- Job: one of two upright guides, 80 mm apart, on which a delivery robot's sprung drive wheel slides up and down.
- Datum: top face of the lower plate. That plate is 5 mm thick, with a reamed 10 mm hole. The upper plate's underside lies 148 mm above the datum, with a 7 mm hole.
- A linear ball bush for 12 mm shaft runs between 6 and 96 mm.
- A spring pushes a washer (13 mm bore, 24 mm outside) upward. The washer's top face must stop at 143 mm. The push is 62 N at rest and up to 200 N on a hard bump.
- The wheel tips the bush with up to 12 N m.
- The pair must hold the wheel's direction to 0.1 degree.
- Indoors, some dust; 12,000 a year.

Balls run directly on this part, so it has to be hard, round and ground. I buy 12 mm hardened and ground shaft and only turn and tap its ends. Even with all 12 N m in the full section between the ends, the stress is 12,000 / 170 mm³ = 71 MPa.

The shoulder-to-top length is 148 mm, so the rod also spaces the two plates. Below the shoulder a 9.9 mm spigot enters the reamed hole. With 0.1 mm of play in this joint, two rods 80 mm apart let the wheel turn by about 0.07 degree. The spigot is 4.5 mm long, half a millimetre short of the plate, so that a screw and washer clamp the plate and not the spigot.

Both ends are tapped M6, 12 mm deep. A groove 9 mm across and 1.15 mm wide starts at 143 mm and takes a standard spring clip, which stops the washer. It lies above the bush's travel, so the running surface stays whole.

The model, in FreeCAD:

```python
"""Guide rod. Its shoulder stands on the lower plate (PAN) at z = 0, and its top lies under the upper plate (DECK). PAN_Z, DECK_Z and CLIP_Z are heights above the floor."""

import FreeCAD as App
import Part
from FreeCAD import Vector

PAN_T = 5
PAN_Z = 28
PAN_TOP = PAN_Z + PAN_T
DECK_Z = 181
POST_THREAD = 12
POST_DRILL = 16
ROD_D = 12
ROD_L = DECK_Z - PAN_TOP
ROD_SPIGOT = (9.9, 4.5)
CLIP_Z = 176
CLIP_GROOVE = (9, 1.15)
EDGE = 0.5


def ring(bore, d, z0, z1):
    base = Vector(0, 0, z0)
    return Part.makeCylinder(d / 2, z1 - z0, base).cut(Part.makeCylinder(bore / 2, z1 - z0, base))


(d, spigot), groove = ROD_SPIGOT, CLIP_Z - PAN_TOP
rod = Part.makeCylinder(ROD_D / 2, ROD_L)
rod = rod.fuse(Part.makeCylinder(d / 2, spigot, Vector(0, 0, -spigot))).removeSplitter()
ends = [e for e in rod.Edges if min(abs(e.CenterOfMass.z + spigot), abs(e.CenterOfMass.z - ROD_L)) < 1e-4]
rod = rod.makeChamfer(EDGE, ends)
rod = rod.cut(ring(CLIP_GROOVE[0], ROD_D + 1, groove, groove + CLIP_GROOVE[1]))
for z in (-spigot, ROD_L):
    rod = rod.cut(Part.makeCylinder(3, 2 * POST_THREAD, Vector(0, 0, z - POST_THREAD)))
    rod = rod.cut(Part.makeCylinder(2.5, 2 * POST_DRILL, Vector(0, 0, z - POST_DRILL)))

result = rod
Part.show(result)
```
